An air slide's upward stroke ends when its table meets an adjustable screw. This part holds that screw on the slide's fixed body. Datum: x from the body's top end, y outwards from its side face, z from its mounting face.

- Body: M2.5 threads in the side face at x 5, z 2.8 and 8.2. The body's top is at z 10.7.
- Above z 11.7 the table slides past, flush with the body's side, and must not be touched.
- Stop screw: M4 x 0.7, parallel to x, at y 5.3 and z 13.5, with a lock nut on the upper side.
- An air fitting begins at x 12.
- Load: 40 N along the stop screw, upwards, on every stroke.
- Setting must hold after locking.
- Clean, dry room, no paint; 200 a year.

The stop screw's axis lies above the body's top face, so the block is screwed to the body's side and reaches up past it. It is 6 mm thick, 10.5 mm out from the side and 17.4 mm high, milled from aluminium 6061-T6 and anodised.

Six millimetres gives the M4 screw more than eight turns and still leaves 4 mm to the air fitting. Above the body's top, the inner face is cut back 0.5 mm so that the table passes freely.

The 40 N stop load acts 5.3 mm out from the side face. It tries to lift one edge of the 6 mm seat with 40 × 5.3 / 3 = 71 N, far less than two M2.5 screws clamp. The load also acts 10.7 mm above the lower screw, and so twists the block on its seat. At the upper screw, friction must hold 40 × 10.7 / 5.4 = 79 N, which at a coefficient of 0.15 takes about 530 N of clamp. A stainless M2.5 screw tightened to 0.45 N·m gives about 900 N, so the block stays put, but only if both screws are tightened to that torque. Their heads sit in 2.5 mm counterbores. The two holes are close together, with only 0.6 mm between the counterbores, because both must fit in the 10.7 mm height of the body's side.

The part in build123d (millimetres):

```python
"""Adjuster block. x starts at the block's middle, which sits at x 5 on the slide's body; y and z are the body's."""

from build123d import *

CLEARANCE = {2: 2.2, 2.5: 2.7, 3: 3.2, 4: 4.3}  # ISO 273 fine
COUNTERBORE = {2: 4, 2.5: 4.8, 3: 5.8}
BODY_H = 10.7
ADJUSTER_T = 6
ADJUSTER_OUT = 10.5
ADJUSTER_H = 17.4
ADJUSTER_SCREW_Z = (2.8, 8.2)
ADJUSTER_RELIEF = 0.5  # clears the table
STOP_Y = 5.3
STOP_Z = 13.5
HEAD_SUNK = 2.5  # counterbore depth of the M2.5 screws
PX = (1, 0, 0)
NX = (-1, 0, 0)
PY = (0, 1, 0)
DOWN = (Align.CENTER, Align.CENTER, Align.MAX)


def facing(way, point, turn=0):
    """A place whose z points that way."""
    return Location(Plane(point, x_dir=PY if way[0] else PX, z_dir=way)) * Rot(0, 0, turn)


def on(way, points, frame=Location()):
    """Places for holes in a face that looks that way."""
    return Locations(*(frame * facing(way, p) for p in points))


def flat_hole(d, depth):
    Cylinder(d / 2, depth, align=DOWN, mode=Mode.SUBTRACT)


def counterbored(size, sunk, through):
    flat_hole(COUNTERBORE[size], sunk)
    flat_hole(CLEARANCE[size], through)


def block(x, y, z, mode=Mode.ADD):
    with Locations((min(x), min(y), min(z))):
        Box(abs(x[1] - x[0]), abs(y[1] - y[0]), abs(z[1] - z[0]), align=Align.MIN, mode=mode)


with BuildPart() as adjuster:
    block((-ADJUSTER_T / 2, ADJUSTER_T / 2), (0, ADJUSTER_OUT), (0, ADJUSTER_H))
    block((-ADJUSTER_T, ADJUSTER_T), (0, ADJUSTER_RELIEF), (BODY_H, ADJUSTER_H), Mode.SUBTRACT)
    with on(PY, [(0, ADJUSTER_OUT, z) for z in ADJUSTER_SCREW_Z]):
        counterbored(2.5, HEAD_SUNK, ADJUSTER_OUT)
    with on(NX, [(-ADJUSTER_T / 2, STOP_Y, STOP_Z)]):
        flat_hole(4, ADJUSTER_T)

result = adjuster.part
```
